Job: stop a strapped-down battery from sliding on the roof of a quadcopter, and keep it off the screw heads.

- The battery weighs up to 0.95 kg and has a smooth wrapped underside. It pushes in every direction as the aircraft tilts and brakes.
- The roof is a flat plate, 27 mm wide at its waist. From its centre, screw heads 5.7 mm in diameter and 1.65 mm high stand at (±9.5, ±34.5) mm. The battery must not rest on them.
- No extra screws or holes in the roof.
- Sun, damp, and winter cold down to about -10 °C.
- 3,000 a year, fitted by the buyer by hand.

Grip and weather resistance point to EPDM rubber. I buy it ribbed and adhesive-backed and cut it on a steel-rule die, so the buyer only peels and sticks.

The thickness comes from the screw heads. At 2 mm the rubber stands 0.35 mm above them, and the battery rests on rubber alone. The length comes from the same heads: 61 mm ends 1.15 mm short of them at each end. The width of 25 mm leaves 1 mm of plate showing on each side of the waist.

The ribs run at 45 degrees, so they resist both fore-and-aft and sideways sliding; ribs along one axis would let the battery slip along them. One weak direction remains, the diagonal along the ribs from front right to rear left: there they add nothing, and only the rubber's friction under a tight strap holds the battery. The pitch is 1.5 mm, with grooves only 0.2 mm deep, so the ribs are too low to fold over.

The model, in build123d:

```python
"""Battery pad."""

from build123d import *

PAD_L, PAD_W, PAD_T, PAD_R = 61, 25, 2, 0.5
RIB_PITCH, RIB_ANGLE, GROOVE_DEPTH, GROOVE_MOUTH, GROOVE_ROOT = 1.5, 45, 0.2, 0.8, 0.4


def pair(point):
    return [point, (-point[0], point[1])]


with BuildPart() as pad:
    with BuildSketch():
        RectangleRounded(PAD_W, PAD_L, PAD_R)
    extrude(amount=PAD_T)
    # Slanted grooves leave the ribs that grip the battery
    along = Vector(1, 0, 0).rotate(Axis.Z, RIB_ANGLE)
    with BuildSketch(Plane((0, 0, PAD_T), x_dir=Vector(0, 0, 1).cross(along), z_dir=along)):
        with GridLocations(RIB_PITCH, 0, round((PAD_L + PAD_W) * along.X / RIB_PITCH), 1):
            Polygon(*pair((GROOVE_MOUTH / 2, 0)), *pair((-GROOVE_ROOT / 2, -GROOVE_DEPTH)), align=None)
    extrude(amount=PAD_L, both=True, mode=Mode.SUBTRACT)

result = pad.part
```
